Each leg of a 110 kg field robot needs a handle that also serves as its bumper.

- It plugs into two level, parallel sockets, 185 mm apart, of 20.4 mm bore and at least 40 mm deep. Each has an M6 set screw from below, 8 mm inside its mouth.
- Between the sockets stands an upright round body of 82 mm diameter, centred 5 mm behind the mouths. A gloved hand needs 40 mm between it and the grip.
- The grip needs 100 mm of straight width, 80 to 110 mm below the sockets' axes.
- One hoop may have to lift half the robot, 540 N.
- It will be knocked, and must be replaceable in the field.
- 36 a year.

A bumper should dent and not crack, so I use mild steel tube, 20 x 1.5 mm, powder-coated. It slides straight into the sockets.

Measured between the bends' corners, the tube runs out 22 mm from each mouth, then slants down at 50° for 120 mm to the cross bar. That puts the bar 99 mm out and 92 mm down, with about 50 mm of hand room behind it. All four bends have a 40 mm radius, so the bender needs one tool, and 105 mm of the bar stays straight for the grip.

Lifting puts 270 N on each side at 99 mm, or 27 Nm. On a section modulus of 375 mm³ this is about 71 MPa at the mouth and some 80 at the screw's hole, far below yield. The ends enter 40 mm. A 6.5 mm hole goes through the lower wall 8 mm inside each mouth, so the set screw stands in the tube and the hoop can't pull out.

CAD program (CadQuery, mm):

```python
"""Hoop."""

from math import cos, radians, sin
import cadquery as cq

CHORD_GAP = 185
SOCKET_COLLAR = 20
HOOP_D, HOOP_WALL, HOOP_R, HOOP_DROOP = 20, 1.5, 40, 50
HOOP_INSERT, HOOP_OUT, HOOP_SLANT = 40, 22, 120
SOCKET_SCREW_Z, HOOP_HOLE = 12, 6.5


def make_hoop():
    """Carrying handle and bumper; its ends enter the sockets along -x, and set screws pass through their lower walls."""
    knee, corner = (HOOP_OUT, 0), (HOOP_OUT + HOOP_SLANT * cos(radians(HOOP_DROOP)), -HOOP_SLANT * sin(radians(HOOP_DROOP)))
    side = [(-HOOP_INSERT, 0), knee, corner]
    points = [(x, -CHORD_GAP / 2, z) for x, z in side] + [(x, CHORD_GAP / 2, z) for x, z in reversed(side)]
    path = cq.Wire.makePolygon([cq.Vector(*p) for p in points]).fillet(HOOP_R)
    hoop = (
        cq.Workplane("YZ", origin=(-HOOP_INSERT, -CHORD_GAP / 2, 0))
        .circle(HOOP_D / 2)
        .circle(HOOP_D / 2 - HOOP_WALL)
        .sweep(cq.Workplane(obj=path))
    )
    screw_holes = (
        cq.Workplane("XY")
        .pushPoints([(SOCKET_SCREW_Z - SOCKET_COLLAR, s * CHORD_GAP / 2) for s in (1, -1)])
        .circle(HOOP_HOLE / 2)
        .extrude(-HOOP_D)
    )
    return hoop.cut(screw_holes)


result = make_hoop()
```
